Two levers of a pair of pruning shears turn on this bolt, and it pulls their shearing faces together. Take the shear plane as z = 0.

In front, the blade's plate reaches from z = 0 to 4.5. Its bore is 8.00 mm with a 0.4 mm chamfer at the front, and it swings 42° on the bolt. Behind, the hook lever has a 6.1 mm square hole with 1.2 mm corner radii, from z = -0.2 to -5.5. The bolt has to turn with the hook, so that the owner needs only one spanner, and come out by hand for sharpening. A standard M6 washer, 1.6 mm thick, and an M6 lock nut, 7 mm high, sit behind the hook. The nut must be able to set the pressure between the levers.

A full squeeze on the closing stop puts 4 kN across the bolt at the shear plane. Overall length is limited to 25 mm by a holster. Expect rain, sap and grease. Quantity: 100,000 a year.

Diameters that only step down toward the tip let the bolt be cold-headed, with the thread rolled. I use 23MnB4, hardened to 34 HRC, ground on the journal and nickel-plated.

The journal is 7.95 mm, for 0.05 mm of play in the bore. It is 4.2 mm long, 0.3 mm less than the plate, so it can't bottom on the hook and the nut really does set the pressure. The 6 mm square neck slides in the hook's hole. It ends at z = -5, inside the hook, so the washer bears on the hook and not on the neck.

At 4 kN the neck sees 4,000/35, or about 115 MPa in shear, and about 4,000 × 2.6/33, or 315 MPa, in bending at the hook's face, against a yield near 900.

The head is 11.6 mm across and 2.6 mm high, with a broad chamfer. The 0.3 mm radius under it clears the bore's chamfer. The thread end passes the nut by 1.4 mm, and the whole bolt is 22.6 mm long.

CAD program (OpenSCAD, mm):

```openscad
// Pivot bolt.

$fn = 96;

EDGE_R = 1.5;
PLATE = 4.5;  // the blade's thickness at the pivot
HEAD_D = 11.6;
HEAD_TOP_D = 7.4;
HEAD_H = 2.6;
HEAD_RIM = 1.2;
BORE = 8;
BORE_PLAY = 0.05;
UNDER_HEAD_R = 0.3;
SQUARE = 6.1;  // the hook's square keys the bolt's neck and lets it slide
SQUARE_R = 1.2;
NECK_PLAY = 0.1;
NECK = SQUARE - NECK_PLAY;
NECK_TOP = 0.3;  // the journal stops short of the hook, so the nut sets the pressure on the edges
NECK_END = -5;
THREAD = 6;
BOLT_END = -15.5;
TIP_CHAMFER = 0.6;

journal = (BORE - BORE_PLAY) / 2;
rim = PLATE + HEAD_RIM;
top = PLATE + HEAD_H;
eps = 0.01;

function arc(centre, r, from, to, steps = 16) = [
    for (i = [0 : steps])
        let (a = from + (to - from) * i / steps)
        centre + r * [cos(a), sin(a)]
];

module head() {
    turn = atan2((HEAD_D - HEAD_TOP_D) / 2, top - rim);  // from the rim to the cone
    rotate_extrude()
        polygon(concat(
            [[0, NECK_TOP], [journal, NECK_TOP]],
            arc([journal + UNDER_HEAD_R, PLATE - UNDER_HEAD_R], UNDER_HEAD_R, 180, 90),
            [[HEAD_D / 2, PLATE]],
            arc([HEAD_D / 2 - EDGE_R, rim - EDGE_R * tan(turn / 2)], EDGE_R, 0, turn),
            [[HEAD_TOP_D / 2, top], [0, top]]
        ));
}

module neck() {
    translate([0, 0, NECK_END])
        linear_extrude(NECK_TOP - NECK_END + eps)
            offset(r = SQUARE_R)
                square(NECK - 2 * SQUARE_R, center = true);
}

module thread() {
    // facets, not corners, lie along the neck's flats
    rotate(180 / $fn)
        rotate_extrude()
            polygon([
                [0, BOLT_END],
                [THREAD / 2 - TIP_CHAMFER, BOLT_END],
                [THREAD / 2, BOLT_END + TIP_CHAMFER],
                [THREAD / 2, NECK_END + eps],
                [0, NECK_END + eps]
            ]);
}

module bolt() {
    union() {
        head();
        neck();
        thread();
    }
}

bolt();
```
